This part houses the two screw drives that curl a robot hand's index and middle finger.

- Datum: the back face of the palm's frame plate, and the plane of the two motors' front faces. The screws run from there toward the fingers.
- Screw axes: parallel, 20.5 apart, 6.0 behind the plate.
- Each motor: 10 diameter, with a spigot 9.2 × 3.2 that has a flat for clocking.
- Each screw: a bearing pair 8 outside × 6 long, from 5.6 to 11.6 above the datum, clamped by an M9 × 0.5 ring nut below it.
- Each nut barrel: 9.2 diameter, 10.5 long. It starts at 12.4 and travels up to 12.2. Its ear is 5.4 wide and reaches into a slot in the plate, to a rod 7 off the axis.
- Thrust: 342 N on each screw, toward the motor when gripping.
- A circuit board lies 12.7 behind the plate.
- The barrels and screws are already hanging in place when this part goes on.

Motor, bearings and nut must share one axis, so each drive gets one stepped bore in a single milled block of 7075-T6, 30.5 mm long. Hard anodising gives the bronze barrels a hard guide.

A grip pushes the bearings onto their ring nut. Its thread is 2.2 mm long, and 342 N over half its cylinder, 31 mm², is 11 MPa. For the other direction there is a 0.8 mm shoulder, whose upper face is also the barrel's hard stop.

The guides are slotted toward the plate for the ears. They are open at the top, so the block slides up over barrels and screws. Round the back only 1 mm of wall is left, which keeps the block 11.6 mm deep, clear of the board. The outer flanks are 2 mm thick and hold the motors' set screws, where a key can reach them.

A 5.2 mm web joins the barrels. Two 2 mm dowels through it carry the thrust into the plate: 684 N / 6.3 mm² = 109 MPa. Two M2.5 screws only clamp.

The part in FreeCAD (millimetres):

```python
"""Rear block.

z runs toward the fingers, with the motors' front faces at z = 66; y runs toward the palm side, with the plate's back face at y = -5.3.
"""

import math
import FreeCAD as App
import Part
from FreeCAD import Vector

CURL = {"index": 1, "middle": 2}  # middle joints that have a drive of their own
FIRST = 34
FIRST_LONG = 40
MIDDLE = 26
MIDDLE_LONG = 29
FINGERS = {"index": (-27.7, 112, FIRST, MIDDLE), "middle": (-7.2, 112, FIRST_LONG, MIDDLE_LONG), "ring": (12.3, 114, FIRST, MIDDLE), "little": (31.2, 106, FIRST, MIDDLE)}
SOCKET = 3.4
SET_SCREW_Z = 1.8
RING_NUT_D, RING_NUT_PITCH = 9, 0.5  # it clamps the bearings' outer rings on the shoulder
BEARING_D = 8
BEARING_W = 6
BEARING_FOOT = 5.6
BEARING_TOP = BEARING_FOOT + BEARING_W
SHIELD_D = 6.8
STOP_FACE = 12.4  # the nut's foot meets it at one end of the range
GUIDE_D = 9.2
EAR_W = 5.4
SEAT_FACE = 6.6
BLOCK_HALF = 5.6
PLATE_BACK = -5.3
REAR_Y, REAR_FACE, REAR_TOP, REAR_WEB = -11.3, 66, 96.5, 5.2
REAR_SCREWS, REAR_DOWELS = [(-17.45, 74), (-17.45, 88.5)], [(-17.45, 69), (-17.45, 93.5)]


def slab(x0, x1, y0, y1, z0, z1):
    return Part.makeBox(x1 - x0, y1 - y0, z1 - z0, Vector(x0, y0, z0))


def barrel(x, side):
    """The block round one drive: round at the back, square toward the plate, with its seat face on the given side."""
    r = 3
    reach = SEAT_FACE - r
    touch = -math.acos((BLOCK_HALF - r) / reach)  # where the flat between the two rounds touches them

    def at(u, v):
        return Vector(x + side * u, REAR_Y + v, REAR_FACE)

    def on(u, radius, angle):
        return at(u + radius * math.cos(angle), radius * math.sin(angle))

    heel, toe = at(-BLOCK_HALF, 0), at(SEAT_FACE, 0)
    big_end, small_end = on(0, BLOCK_HALF, touch), on(reach, r, touch)
    top = PLATE_BACK - REAR_Y
    corner0, corner1 = at(SEAT_FACE, top), at(-BLOCK_HALF, top)
    profile = Part.Wire([
        Part.Arc(heel, on(0, BLOCK_HALF, (touch - math.pi) / 2), big_end).toShape(),
        Part.LineSegment(big_end, small_end).toShape(),
        Part.Arc(small_end, on(reach, r, touch / 2), toe).toShape(),
        Part.LineSegment(toe, corner0).toShape(),
        Part.LineSegment(corner0, corner1).toShape(),
        Part.LineSegment(corner1, heel).toShape(),
    ])
    return Part.Face(profile).extrude(Vector(0, 0, REAR_TOP - REAR_FACE))


def holes(places, d, start, end):
    """Cylinders along y at (x, z)."""
    return [Part.makeCylinder(d / 2, end - start, Vector(x, start, z), Vector(0, 1, 0)) for x, z in places]


def turned(profile):
    """Revolves (radius, z) about z."""
    points = [Vector(r, 0, z) for r, z in profile]
    return Part.Face(Part.makePolygon(points + points[:1])).revolve(Vector(0, 0, 0), Vector(0, 0, 1), 360)


def drive_seat(place, end, clock=0):
    """A drive's bore in a block: the motor's socket with its set screw, the ring nut's thread, the bearings' seat, and the slotted guide of the nut."""
    guide, core, thread = GUIDE_D / 2, (RING_NUT_D - RING_NUT_PITCH) / 2, BEARING_FOOT + 0.1
    run_out, half = thread + 1.5 * RING_NUT_PITCH, EAR_W / 2 + 0.05
    bore = turned([(0, 0), (guide, 0), (guide, SOCKET), (RING_NUT_D / 2, SOCKET), (RING_NUT_D / 2, thread), (core, thread), (core, run_out), (BEARING_D / 2, run_out), (BEARING_D / 2, BEARING_TOP),
                   (SHIELD_D / 2, BEARING_TOP), (SHIELD_D / 2, STOP_FACE), (guide, STOP_FACE), (guide, end), (0, end)])
    foot = STOP_FACE + 0.1
    slot = slab(-half, half, 0, 9, foot, end)
    slot = slot.makeFillet(1.5, [e for e in slot.Edges if abs(e.CenterOfMass.z - foot) < 0.01 and abs(e.CenterOfMass.x) > half - 0.01])
    set_screw = Part.makeCylinder(1, 6, Vector(0, 3, SET_SCREW_Z), Vector(0, 1, 0))
    set_screw.rotate(Vector(0, 0, 0), Vector(0, 0, 1), clock)
    bore = bore.multiFuse([slot, set_screw]).removeSplitter()
    bore.translate(place)
    return bore


POSTS = [FINGERS[name][:2] for name in CURL]
CLOCKS = {"index curl": 90, "middle curl": -90, "thumb roll": 180, "thumb curl": 180}  # the set screws that don't lie on the side of the nut's ear

(x0, _), (x1, _) = POSTS
part = barrel(x0, -1).multiFuse([
    barrel(x1, 1),
    slab(x0, x1, PLATE_BACK - REAR_WEB, PLATE_BACK, REAR_FACE, REAR_TOP),
]).removeSplitter()
for name in CURL:
    part = part.cut(drive_seat(Vector(FINGERS[name][0], REAR_Y, REAR_FACE), 40, CLOCKS[f"{name} curl"]))
for hole in holes(REAR_SCREWS, 2.6, -12, 0) + holes(REAR_DOWELS, 2, -12, 0):
    part = part.cut(hole)

result = part.removeSplitter()
Part.show(result)
```
